- The last segment of a robot thumb: it presses a rubber pad on the object and is bent by a rack.
- Datum: axis of the rubber hinge's round edge, 9.58 mm across and 18 mm long, z = 0 at one end. Its 3.08 mm web leaves at 323°, and the thumb's carrier begins 24 mm along it.
- Pad: 34 × 18 mm, glued. Its back runs from (-22.7, 30.7) at 114°, and it faces the fingers.
- Rack: its eye turns on a 2.9 × 19 mm tapping screw at (-26, -12.1). The rack's underside is at z 20.6.
- Loads at stall: 20 N at the rack's eye, up to 10 N at the pad.
- Bends through 60° about a line halfway along the 31 mm hinge.
- Indoor use, two a year.

Hinge, rack and pad all turn the part in one plane, so it is one outline, 18 mm thick. It is printed flat in PLA, and the loads then run along the layers. The rack's eye, 6.9 mm thick, pushes beside the part, though, 15 mm off its middle, and at 20 N tilts it with 0.3 N m. The soft hinge can't hold that; the eye does, but only once the tip has leaned on it by up to 3° and used up the 0.5 mm of play between the boss and the screw's head.

The keyhole is cut 9.5 mm round with a 3 mm slot, slightly under the rubber's size. Four barbs, 0.5 mm high, bite into the hinge's edge, so it needs no glue or screw. The lips end about 7 mm from the datum and leave the web free to fold.

The pad's seat is a straight edge 40.5 mm long, 3 mm more than the pad at one end and 3.5 mm at the other. The rack's eye lies about 38 mm from the bending line. A 13 mm boss there rises to z 20.3, so the rack turns just clear of it, and a 2.3 mm pilot runs right through. Edges are broken by 0.6 mm.

CAD program (FreeCAD, mm):

```python
"""Thumb tip. About its keyhole; z runs from its palm side to its back."""

import math
import FreeCAD as App
import Part
from FreeCAD import Vector

KEY_BARB = 0.5
ST29_PILOT = 2.3
PAD_L = 34.0
THUMB_T = 18.0
KEY_D, KEY_SPAN, BEND_WEB = 9.5, 31.0, 3.0  # the rubber hinge's dog-bone section: round edges, their span, web
BEND_KEY, BEND_ANGLE = (-80.0, 60.0), 143
THUMB_EDGE = 0.6
THUMB_OUTLINE = [(-39.5, 66.8), (-41, 66.8), (-43, 63), (-42.5, 42), (-38, 25.5), (-25, 10), (-22, 0), (-22.5, -7), (-21, -16.5),
                 (-3, -11.5), (5.5, -11), (6.5, -8), (4.5, -5.2),
                 (6.3, -2.8), (9.5, -2), (12, 0), (12, 4.5),
                 (8, 9)]  # about its keyhole, from one end of the pad's seat to the other
THUMB_PAD_AT, THUMB_PAD_ANGLE, EYE_R, LIP_BLEND = (-22.7, 30.7), 114, 6.5, 2.5
ROCK_PIN = (-106.0, 34.5)
RACK_ANGLE = -32
RACK_OFFSET = 14.0
RACK_EYE = -38.0
RACK_Z = 2.3


def sin(degrees):
    return math.sin(math.radians(degrees))


def cos(degrees):
    return math.cos(math.radians(degrees))


def polar(r, angle, at=(0, 0)):
    return at[0] + r * cos(angle), at[1] + r * sin(angle)


def outline(points):
    corners = [Vector(x, y, 0) for x, y in points]
    return Part.Face(Part.makePolygon(corners + corners[:1]))


THUMB_KEY = polar(KEY_SPAN, BEND_ANGLE, BEND_KEY)
RACK_PIN = polar(RACK_OFFSET, RACK_ANGLE + 90, polar(RACK_EYE, RACK_ANGLE, ROCK_PIN))
THUMB_EYE = (RACK_PIN[0] - THUMB_KEY[0], RACK_PIN[1] - THUMB_KEY[1])


def keyhole(angle):
    """The thumb's end of the flexure: a keyhole at the origin and the web that leaves it at an angle."""
    web = Part.makeBox(KEY_SPAN, BEND_WEB, THUMB_T, Vector(0, -BEND_WEB / 2, 0))
    s = Part.makeCylinder(KEY_D / 2, THUMB_T).fuse(web)
    s.rotate(Vector(0, 0, 0), Vector(0, 0, 1), angle)
    return s


def keyhole_barbs(angle, angles=(-125, -70, 70, 125)):
    """Barbs bite into each flexure from all sides, too short to spread the keyhole."""
    barbs = []
    for a in angles:
        x, y = polar(KEY_D / 2 + 0.3, angle + a)
        barbs.append(Part.makeCone(1.6, 0.6, KEY_BARB + 0.3, Vector(x, y, THUMB_T / 2), Vector(-x, -y, 0)))
    return barbs


side = outline([*(polar(r, THUMB_PAD_ANGLE, THUMB_PAD_AT) for r in (-3, PAD_L + 3.5)), *THUMB_OUTLINE])
p = side.extrude(Vector(0, 0, THUMB_T))

# the upright edges of the lip
lip = []
for e in p.Edges:
    c = e.CenterOfMass
    if abs(c.z - THUMB_T / 2) < 0.1 and c.x > 0 and math.hypot(c.x, c.y) > KEY_D:
        lip.append(e)
p = p.makeFillet(LIP_BLEND, lip)

p = p.fuse(Part.makeCylinder(EYE_R, THUMB_T, Vector(*THUMB_EYE, 0))).removeSplitter()

# all edges of the palm side and the back
rims = [e for e in p.Edges if abs(e.CenterOfMass.z - THUMB_T / 2) > THUMB_T / 2 - 0.1]
p = p.makeChamfer(THUMB_EDGE, rims)

p = p.cut(keyhole(BEND_ANGLE + 180))
p = p.multiFuse(keyhole_barbs(BEND_ANGLE + 180)).removeSplitter()
boss = Part.makeCylinder(EYE_R, RACK_Z + THUMB_EDGE, Vector(*THUMB_EYE, THUMB_T - THUMB_EDGE))
p = p.fuse(boss).removeSplitter()
p = p.cut(Part.makeCylinder(ST29_PILOT / 2, THUMB_T + RACK_Z, Vector(*THUMB_EYE, 0)))

result = p.removeSplitter()
Part.show(result)
```
